A closed circuit breaker must not be closed a second time. A hanging blocker sees to that, and as the breaker opens, this lever on the 25 mm main shaft has to push it aside.

From the shaft's axis, the blocker's pivot lies 33 mm forward and 222 mm up. Its arm is 12 mm wide and 195 mm long; with the breaker closed it hangs down and to the rear, 17° off the vertical. Opening turns the shaft's upper side rearward by 45°, and the blocker must then have swung at least 12° further to the rear.

Along the shaft, measured from the drive's side plate, the blocker occupies 0.5 to 5.5 mm. A bearing boss fills the first 3 mm round the shaft, and the toggle begins at 15 mm. The blocker weighs little, but the shaft turns the 45° in some 40 ms. 400 a year, for indoor use.

With the breaker closed, a lever standing straight up touches the front of the hanging arm; as the shaft turns, it pushes the arm to the rear. With a round nose of 6 mm radius at 70 mm from the axis, 45° of shaft turn swings the blocker by 12.4°. The nose then touches the arm about 191 mm from its pivot, just inside its 195 mm.

The lever is 10 mm thick and sits from 3.5 to 13.5 mm off the side plate, between the bearing boss and the toggle. It overlaps the blocker by only 2 mm. That is narrow, but it moves no more than a light, freely hanging arm.

The 42 mm hub leaves 8.5 mm of wall round the shaft, and a 6 mm cross pin holds it. The load calls for nothing better than S235, laser cut and zinc plated. Bore and pin hole are made in one jig, so that the nose stands at the right angle.

The part in OpenSCAD (millimetres):

```openscad
// Blocker lever. The origin is on the shaft's axis, at the lever's face toward the toggle; x runs toward the side plate.
// The arm is drawn along y; on the closed breaker it stands straight up.

$fn = 96;

HUB_PIN = 6;
SMALL_LEVER_T = 10;
SHAFT_D = 25;
HUB_D = 42;
TOE_R = 6;
BLOCKER_ARM = 70;
eps = 0.1;

// Round eyes, joined by tangents.
module lever(hub, reach, eye) {
    hull() {
        circle(r = hub);
        translate([reach, 0]) circle(r = eye);
    }
}

difference() {
    rotate([90, 0, 90])
        linear_extrude(SMALL_LEVER_T)
            difference() {
                lever(HUB_D / 2, BLOCKER_ARM, TOE_R);
                circle(d = SHAFT_D);
            }

    // pin hole, across the hub
    translate([SMALL_LEVER_T / 2, 0, 0])
        cylinder(d = HUB_PIN, h = HUB_D + 2 * eps, center = true);
}
```
